A racing quadcopter's camera needs a protective shell. Datum: floor z = 0, craft centre, nose toward -y.

The camera tilts about a cross axis at y = -59, z = 75, from 9 degrees down to 45 up. Its lens is 14 mm across, reaches 22 mm from the axis and sees 120 degrees.

Fixing points, all M2 size:
- a thread facing forward at y = -80, z = 54;
- threaded bushes on the tilt axis, faces at x = ±14.5;
- three posts with pilot holes, tops at z = 98.5, at (0, -52.5) and (±5, -44.6).

Keep clear of the front propellers (64 mm radius about (±74.25, -74.25), up to z = 50) and of a bulkhead 43 mm wide at y = -42, up to z = 89.3. The battery lifts out behind y = -28.4.

The shell must survive a 1 m fall with 5.4 J. It goes on from the front. 10,000 a year.

A shell that is hit head-on has to give and recover, so I choose polycarbonate with a 1.5 mm wall. Over the three posts the roof is thicker, up to 3.3 mm: it cools last and may show sink marks, so the first mouldings must be looked at there. The double curve makes it stiff. At this volume it is injection moulded, drawn along the craft's length, with slides for the side ears and the top screw seats.

Low down the shell is narrow, under 19 mm at the chin, to pass between the propellers. Above them it swells to 37 mm. Its rear edge stays ahead of the bulkhead and runs back over it only above its top.

The window is 17.6 mm wide, 1.8 mm clear of the lens on each side, and tall enough for the full tilt. It flares forward, most at the top, where the shell lies flattest.

Six screws spread a blow over chin, tilt axis and roof. The heads at chin and roof lie in 3.9 mm seats, the side ones on raised ears. At 45 degrees the lens rim stands about 3 mm ahead of the window's sides, so glass can still be hit. The fall has to be tested.

The model, in CadQuery:

```python
"""Helmet."""

from math import cos, hypot, radians, sin, tan
import cadquery as cq

M2_CLEAR = 2.2
DRAFT = 0.7  # degrees, on moulded walls
SIDES = (-1, 1)
NOSE_HEAD = [(-80, 48.4), (-80, 56.5), (-63, 57.5), (-57, 54.5), (-57, 50.6), (-74, 50.6)]
CHIN_Z = 54
CHIN_SEAT = -86.4
PIVOT_Y = -59
PIVOT_Z = 75
MOUNT_X = 14.4
HELMET = [(46, 8.6, -87, -75), (52, 9.4, -86.9, -74.5), (57, 10.5, -86.6, -72.5), (62, 12, -86, -67.5),
          (67, 14.4, -85, -60), (72, 16.9, -83.8, -52.5), (77, 18.4, -82.3, -48.5), (81.5, 19, -80.6, -46),
          (86, 18.5, -78.4, -42), (90, 17.2, -75.8, -36), (94, 15, -72.4, -29.5), (97.6, 11.9, -67.6, -24),
          (100.4, 7.6, -60.2, -21), (102.2, 2.2, -46, -20)]
HELMET_FULL, HELMET_T, HELMET_TOP = 2.3, 1.5, 101.8
HELMET_CHIN = (-83.5, 48.6)  # the rim sweeps up from here, clear of the front propellers
HELMET_RIM = [HELMET_CHIN, (-81.3, 50), (-79.8, 53.5), (-77.6, 58.2), (-72.5, 64.5), (-65.5, 69.2), (-58.2, 71.6), (-55.7, 75), (-55, 81),
              (-52.5, 87), (-43, 93), (-33, 98.5), (-29.6, 102.2)]
WINDOW_W, WINDOW_Z, WINDOW_FLARE, WINDOW_BLEND = 17.6, (58.4, 95.9), 22, 0.8
CEILING_Z, EAR_X, EAR_D, HEAD_SEAT_D = 98.5, 18.4, 4.4, 3.9
TOP_SCREWS = [(0, -52.5, 100.5), (-5, -44.6, 100), (5, -44.6, 100)]  # x, y, seat


def lean(height, angle=DRAFT):
    return height * tan(radians(angle))


PIVOT_AT = (0, PIVOT_Y, PIVOT_Z)


def helmet_section(z, half, front, widest):
    turns = [radians(a) for a in (90, 80, 66, 50, 34, 20, 9)]
    side = [(half * sin(t) ** (2 / HELMET_FULL), widest + (front - widest) * max(cos(t), 0) ** (2 / HELMET_FULL)) for t in turns]
    points = [*side, (0, front), *[(-x, y) for x, y in reversed(side)]]
    return (
        cq.Workplane("XY", origin=(0, 0, z))
        .spline(points, parameters=[-90, -80, -66, -50, -34, -20, -9, 0, 9, 20, 34, 50, 66, 80, 90])
        .close()
        .val()
    )


def helmet_plane(z):
    """A plane that is z high over the middle top screw and rises to the rear by the draft."""
    return cq.Workplane(cq.Plane(origin=(0, TOP_SCREWS[0][1], z), xDir=(1, 0, 0), normal=(0, -lean(1), 1)))


def helmet_skin():
    skin = cq.Workplane(obj=cq.Solid.makeLoft([helmet_section(*row) for row in HELMET]))
    return skin.cut(helmet_plane(HELMET_TOP).rect(200, 200).extrude(20))


def helmet_room():
    """The hollow, less the ears' pads and the chin's boss."""
    rows = []
    for k, (z, half, front, widest) in enumerate(HELMET[:-1]):
        below, above = HELMET[max(k - 1, 0)], HELMET[k + 1]
        wall = [HELMET_T * hypot(1, (above[i] - below[i]) / (above[0] - below[0])) for i in (1, 2)]
        rows.append((z - (k == 0), half - wall[0], front + wall[1], widest + 1))
    room = cq.Workplane(obj=cq.Solid.makeLoft([helmet_section(*row) for row in rows]))
    room = room.cut(helmet_plane(CEILING_Z).rect(200, 200).extrude(20))
    for s in SIDES:
        pad = (
            cq.Workplane("XZ", origin=(s * (MOUNT_X + 0.1 + 3), PIVOT_Y + 4, PIVOT_Z + 0.4))
            .rect(6, 5.4)
            .workplane(offset=18)
            .rect(6 + 2 * lean(18), 5.4 + 2 * lean(18))
            .loft()
        )
        room = room.cut(pad)
    boss = cq.Solid.makeCone(2.3, 2.45, 8, cq.Vector(0, NOSE_HEAD[0][0], CHIN_Z), cq.Vector(0, -1, 0))
    return room.cut(cq.Workplane(obj=boss))


def helmet_front():
    """All that lies ahead of the helmet's rear edge."""
    far = 45
    chin = (HELMET_CHIN[0] - far, HELMET_CHIN[1] - lean(far, 3.5))
    return (
        cq.Workplane("YZ")
        .spline(HELMET_RIM)
        .lineTo(HELMET_RIM[-1][0], HELMET_TOP + far)
        .lineTo(chin[0], HELMET_TOP + far)
        .lineTo(*chin)
        .close()
        .extrude(far, both=True)
    )


def helmet_window():
    """It widens to the front, most at the top, where the shell lies flat."""
    slots = []
    for y in (-64, -90):
        top = WINDOW_Z[1] + lean(-66.5 - y, WINDOW_FLARE)
        bottom = WINDOW_Z[0] - lean(-85 - y, 3)
        slot = cq.Workplane("XZ", origin=(0, y, (top + bottom) / 2)).slot2D(top - bottom, WINDOW_W + 2 * lean(-77 - y, 2), 90)
        slots.append(slot.val())
    return cq.Workplane(obj=cq.Solid.makeLoft(slots))


helmet = (
    helmet_skin()
    .union(cq.Workplane("YZ", origin=PIVOT_AT).circle(EAR_D / 2).extrude(EAR_X, both=True))
    .cut(helmet_room())
    .intersect(helmet_front())
    .cut(helmet_window())
)
outside = max(helmet.faces().vals(), key=lambda f: f.Area())
window_rim = max(outside.innerWires(), key=lambda w: w.Length())
helmet = helmet.newObject(window_rim.Edges()).fillet(WINDOW_BLEND)

helmet = helmet.cut(cq.Workplane("YZ", origin=PIVOT_AT).circle(M2_CLEAR / 2).extrude(2 * EAR_X, both=True))
seats = [cq.Workplane("XY", origin=at) for at in TOP_SCREWS]
seats.append(cq.Workplane("XZ", origin=(0, CHIN_SEAT, CHIN_Z)))
for seat in seats:
    helmet = helmet.cut(seat.circle(HEAD_SEAT_D / 2).extrude(3))
    helmet = helmet.cut(seat.circle(M2_CLEAR / 2).extrude(-7))

result = helmet
```
